- Joins the neutral or the earth wires in a 230/400 V, 125 A distribution board.
- Copper wires, solid or stranded, enter from one long side: at least 12 outgoing up to 10 mm² (about 4 mm over the strands) and an incoming one up to 50 mm² (about 9 mm).
- Datum: floor and mid-length of the plastic channel it lies in. The channel is 12.27 mm wide at the floor, with walls 13 mm high and end stops at ±60.2 mm. Its front wall will be slotted to suit the wire positions.
- A snap-on hood holds the bar down 18 mm above the floor, on the last 2 mm at each end. Its driver slot is 8.5 mm wide and reaches ±56 mm.
- Clamping screws: M4 x 12 with 6 mm heads, and M8 x 12 set screws.
- 80 N push from a screwdriver; warm, closed, indoor space.
- 60,000 a year.

Sixteen cross holes and sixteen threads make up most of the work, so the bar is free-cutting brass, sawn from drawn 12 x 18 mm stock that needs no milling on its sides.

- **Small ways:** fourteen 5 mm holes at 6.5 mm pitch, which leaves 0.5 mm between the 6 mm screw heads. At 7 mm pitch the outermost holes would break into the large ones. Each hole's bottom lies 11.5 mm below the top, so a 12 mm screw can clamp even a thin wire.
- **Large ways:** 9.5 mm, one at each end, so the bar fits either way round. They sit 7.5 mm above the floor and keep 5.75 mm of M8 thread, 4.6 turns. At the small ways' 9 mm there would be 3.4.
- **Current:** the weakest section is through a large way: 12 x 18 − 12 x 9.5 − 8 x 5.75 = 56 mm². Even the full 125 A gives only 2.2 A/mm² there.

The part in build123d (millimetres):

```python
"""Terminal bar."""

from build123d import *

BAR_L = 120
BAR_W = 12
BAR_H = 18
WAY_PITCH, MAIN_WAY_X = 6.5, 52
SMALL_WAYS = [(WAY_PITCH * (i - 6.5), 9, 5, 4) for i in range(14)]  # place, height, wire hole, thread; to 10 mm2
MAIN_WAYS = [(x, 7.5, 9.5, 8) for x in (-MAIN_WAY_X, MAIN_WAY_X)]  # to 50 mm2

with BuildPart() as bar:
    Box(BAR_L, BAR_W, BAR_H, align=(Align.CENTER, Align.CENTER, Align.MIN))
    for x, z, wire, thread in SMALL_WAYS + MAIN_WAYS:
        with Locations(Plane.XZ * Pos(x, z)):
            Hole(wire / 2)
        with Locations((x, 0, BAR_H)):
            Hole(thread / 2, BAR_H - z)

result = bar.part
```
